- Turns a small encoder shaft from the end of a servo motor's shaft, without passing on sideways or endways errors.
- Both shafts end in a tongue 3.0 mm thick and 4 long with chamfered tips, at right angles to each other. The motor's tongue is 14 mm wide, the encoder's about 8.
- From the motor tongue's tip as datum, the encoder tongue's tip lies 3.2 mm away, give or take 0.55.
- No backlash: the encoder's reading steers the motor.
- Load: only the drag and inertia of a light disc in two small ball bearings.
- Up to 3,000 rpm in both directions, at about 93 °C.
- At assembly the disc is put onto the motor's tongue in sight; the encoder's tongue then goes in blind.
- Quantity: 6,000 a year.

Two crossed tongues call for an Oldham disc: a short cylinder with a slot in each end, at right angles. Mine is 14 mm across and 10 long, with slots 4 mm deep and a 2 mm web between them. The tips are 3.2 mm apart, so 1.2 mm of end room remains, and 0.65 in the worst case.

A slot that slides has play, and play is ruled out here. I make each slot 3.15 mm wide and add four small ribs that stand 2.94 mm apart. They squeeze the 3.0 mm tongue by 0.06 mm and take out the backlash. Their ends are pointed and the slot's mouth is chamfered, so the tongue finds its way in blind. The backlash stays out only while the tongue is thicker than the gap between the ribs, and an ordinary ±0.1 on a 3 mm tongue would use up the 0.06 by itself. So I hold the gap to 2.94 ± 0.03 and ask the designers of the two shafts to hold their tongues to 3.0 to 3.02 mm, which leaves at least 0.03 of squeeze when cold. At 93 °C the gap in the plastic disc has grown about 0.008 more than a steel tongue, so 0.02 remains. The program draws the nominal sizes and notes the limits beside them.

The ribs must keep their spring at 93 °C and slide with little wear, so I mould the disc in PEEK. A pocket in each jaw brings its thickest spot down from 5.3 mm to about 3, which limits sink beside the ribs.

CAD program (OpenSCAD, mm):

```openscad
/*
Coupling. Z = 0 is the disc's face toward the motor, and Z runs toward the encoder.

With the end room shared evenly, the motor tongue's tip stands at Z = 3.4.
*/

$fn = 96;

DRAFT = 1;
CORE_DRAFT = 2;
LEAD = 0.5;  // lead-in chamfers
TAIL_D = 14;
TONGUE = 3;  // limits on both shafts: 3.0 to 3.02
TONGUE_L = 4;
COUPLING_L = 10;
TONGUE_PLAY = 0.15;
JAW_HOLLOW = [6.5, 2, 0.8];  // length, width, corner radius
JAW_HOLLOW_PCD = 8;
// greased ribs in the coupling's slots grip the tongues free of backlash; limits of the gap between them: 2.94 +/-0.03
CRUSH_RIB_D = 2;
CRUSH_RIB_PITCH = 6;
CRUSH = 0.06;
EPS = 0.01;

function lean(depth, angle = CORE_DRAFT) = depth * tan(angle);

// The disc's outline, widest at mid-length.
module blank() {
    end_r = TAIL_D / 2 - lean(COUPLING_L / 2, DRAFT);
    rotate_extrude()
        polygon([
            [0, 0],
            [end_r, 0],
            [TAIL_D / 2, COUPLING_L / 2],
            [end_r, COUPLING_L],
            [0, COUPLING_L]
        ]);
}

// The tongue has room between the jaws.
module slot() {
    half = (TONGUE + TONGUE_PLAY) / 2;
    rotate([90, 0, 90])
        linear_extrude(2 * TAIL_D, center = true)
            polygon([
                [half + LEAD + EPS, -EPS],
                [half, LEAD],
                [half, TONGUE_L],
                [-half, TONGUE_L],
                [-half, LEAD],
                [-half - LEAD - EPS, -EPS]
            ]);
}

// The tongue bears on four pointed crush ribs.
module crush_ribs() {
    rib = CRUSH_RIB_D / 2;
    for (i = [-1, 1], j = [-1, 1])
        translate([i * CRUSH_RIB_PITCH / 2, j * (TONGUE - CRUSH + CRUSH_RIB_D) / 2, 0])
            rotate_extrude()
                polygon([
                    [0, LEAD],
                    [rib - TONGUE_PLAY, LEAD],
                    [rib, 2 * LEAD],
                    [rib, TONGUE_L + EPS],
                    [0, TONGUE_L + EPS]
                ]);
}

// Cored pockets, narrowing toward their floors.
module jaw_hollows() {
    r = JAW_HOLLOW[2];
    for (side = [-1, 1])
        translate([0, side * JAW_HOLLOW_PCD / 2, -EPS])
            hull()
                for (i = [-1, 1], j = [-1, 1])
                    translate([i * (JAW_HOLLOW[0] / 2 - r), j * (JAW_HOLLOW[1] / 2 - r), 0])
                        cylinder(h = TONGUE_L + EPS, r1 = r + lean(EPS), r2 = r - lean(TONGUE_L));
}

// The encoder's end is the motor's end turned over, with its slot square to the first.
module at_both_ends() {
    children();
    translate([0, 0, COUPLING_L])
        rotate([180, 0, 90])
            children();
}

// Oldham disc: two hollow jaws at each end.
difference() {
    union() {
        difference() {
            blank();
            at_both_ends() slot();
        }
        at_both_ends() crush_ribs();
    }
    at_both_ends() jaw_hollows();
}
```
